- Anchor on a mower deck for one of the four links that lift it.
- Datum: the deck's top face, z 0, and its side edge, y 0; y inboard.
- Deck: 4 mm steel plate, weldable. At the two front lugs its side edge is notched for a frame leg, from 17 mm ahead of the pin, and a 6 mm rib under the plate backs the foot.
- Link pin: an M10 bolt along y, at z 18.
- A bronze bush, 20 mm flange, is clamped by that bolt against this part's inboard face, which must lie at y 11. The link turns on the bush, with its middle at y 14.5. The lock nut sits outboard.
- Pull: 650 N at 23 degrees above level with the deck raised; 2.3 kN, nearly upright, when a lowered deck hits a stump.
- Wet grass and vibration. 1,600 a year.

A flat upright plate is enough, as the link pulls almost in its plane. It is laser cut from 6 mm S235 and welded to the deck along its 40 mm foot, of which 37 mm stand on the plate at the two front lugs and 3 mm hang over the notch. From there it narrows to a 14 mm radius round the pin, which backs the whole 20 mm flange of the bush.

The hole is 10.5 mm, closer than a usual clearance hole for M10, so the pins of all four lugs stay near their places.

The worst section runs across the hole, where about 18 x 6 mm remain. At a stump 2.2 kN pulls upward, 6.5 mm beside the plate's middle. That gives 20 MPa of tension and 2,200 x 6.5 / 108 = 132 MPa of bending, together under the 235 MPa yield.

The plate is symmetrical, so one piece serves all four corners.

The part in CadQuery (millimetres):

```python
"""Deck lug, drawn flat: the origin is the pin's middle, y points up from the deck, whose top face is at y -18, and z runs through the plate."""

import math
import cadquery as cq

CLEAR = {3: 3.4, 4: 4.5, 5: 5.5, 6: 6.6, 8: 9, 10: 11, 12: 13, 16: 17}  # clearance holes, by thread
RAIL_Z = 490
CRANK_T = 6
CRANK_DOWN = (-100, -83)
HANGER_RUN = (115, -104)
DECK_Z = 285
LUG_W, LUG_EYE = 40, 14
LUG_Z = RAIL_Z + CRANK_DOWN[1] + HANGER_RUN[1]

low = DECK_Z - LUG_Z

# where the right flank touches the eye
touch = math.atan2(low, LUG_W / 2) + math.acos(LUG_EYE / math.hypot(LUG_W / 2, low))
touch_x, touch_y = LUG_EYE * math.cos(touch), LUG_EYE * math.sin(touch)

lug = (
    cq.Workplane("XY")
    .moveTo(-LUG_W / 2, low)
    .lineTo(LUG_W / 2, low)
    .lineTo(touch_x, touch_y)
    .threePointArc((0, LUG_EYE), (-touch_x, touch_y))
    .close()
    .extrude(CRANK_T)
    .faces(">Z")
    .workplane(origin=(0, 0, 0))
    .hole(CLEAR[10] - 0.5)
)

result = lug
```
